A belt drive runs in the side of a robot's wrist and must be closed against weld spatter and water jets.

Datum: the front pulley's axis in the wrist's flat joint face, x toward the rear pulley.
- The joint face is a rim 14 mm wide. Its outside follows a 72 mm radius about x = 0 and a 66 mm radius about x = 191.5, joined by tangents.
- The rim has M6 threads, 12 deep, at (−56, ±33), (−9, ±64), (98, ±62) and (225, ±48).
- Both pulleys are 70 mm across and stand 11 mm above the face. Their shaft ends stand 14 mm above it.
- The part carries no drive load, but tools and fixtures knock against it.
- Fitters take it off to reach the belt.
- 1,500 a year.

The cover must seal a long rim and take knocks, so it is a stiff sand casting in A356. At this volume a pattern is cheap, and the metal stands spatter that would burn into plastic.

The flange follows the wrist's outline and is milled to 6 mm on both sides: below for the joint, which gets sealant, and above so that the eight screw heads sit flat. The hood starts 13 mm inside the edge. A 10 mm head, centred 7 mm in, then has 1 mm to the hood.

The inside is 16 mm high, which clears the shaft ends by 2 mm. The roof is 5 mm thick and the walls about 6 mm. All walls lean, so that the pattern draws.

The part in OpenSCAD (millimetres):

```openscad
// Small belt cover.

$fn = 360;

STOCK = 3;       // on cast faces that are machined
GATE_STOCK = 5;  // on those that also carry the runner
CLEAR_6 = 6.6;
A6_MITRE = 191.5;
CHEEK = 146;
COVER_TOP = 167;
COVER_FLANGE = 6;
COVER_LEDGE = 13;
COVER_TAPER = 0.4;
CHEEK_RIM = 14;

// The cheek's outline goes round two circles, the first at the origin.
r1 = 72;
apart = A6_MITRE;
r2 = 66;
lean = acos((r1 - r2) / apart);

height = COVER_TOP - CHEEK;
eps = 1;

function polar(r, angle) = [r * cos(angle), r * sin(angle)];

// How far the flange's drafted edge lies inside the cheek's outline at height z.
function flange_less(z) = lookup(z, [
    [-GATE_STOCK, -0.05],
    [COVER_FLANGE + STOCK, COVER_TAPER]
]);

function cover_screws() =
    let (
        s1 = r1 - CHEEK_RIM / 2,
        s2 = r2 - CHEEK_RIM / 2,
        start = polar(s1, lean),
        end = polar(s2, lean) + [apart, 0]
    )
    [
        polar(s1, 150),
        polar(s1, lean + 10),
        (start + end) / 2,
        polar(s2, 55) + [apart, 0]
    ];

// One end of a teardrop body, turned from sections [less, z].
module turned(r, sections) {
    last = len(sections) - 1;
    rotate_extrude()
        polygon([
            [0, sections[0][1]],
            for (s = sections) [r - s[0], s[1]],
            [0, sections[last][1]]
        ]);
}

// A convex body through teardrops, each less than the cheek's outline.
module teardrops(sections) {
    hull() {
        turned(r1, sections);
        translate([apart, 0, 0])
            turned(r2, sections);
    }
}

module cover_casting() {
    difference() {
        union() {
            teardrops([
                [flange_less(0), 0],
                [flange_less(COVER_FLANGE), COVER_FLANGE]
            ]);
            teardrops([
                [COVER_LEDGE, eps],
                [COVER_LEDGE, COVER_FLANGE + STOCK],
                [14, height - 3],
                [18, height]
            ]);
        }
        teardrops([
            [18, -GATE_STOCK],
            [20, height - 5]
        ]);
    }
}

module cover_holes() {
    for (p = cover_screws(), way = [-1, 1])
        translate([p[0], way * p[1], -eps])
            cylinder(d = CLEAR_6, h = COVER_FLANGE + 2 * eps);
}

difference() {
    cover_casting();
    cover_holes();
}
```
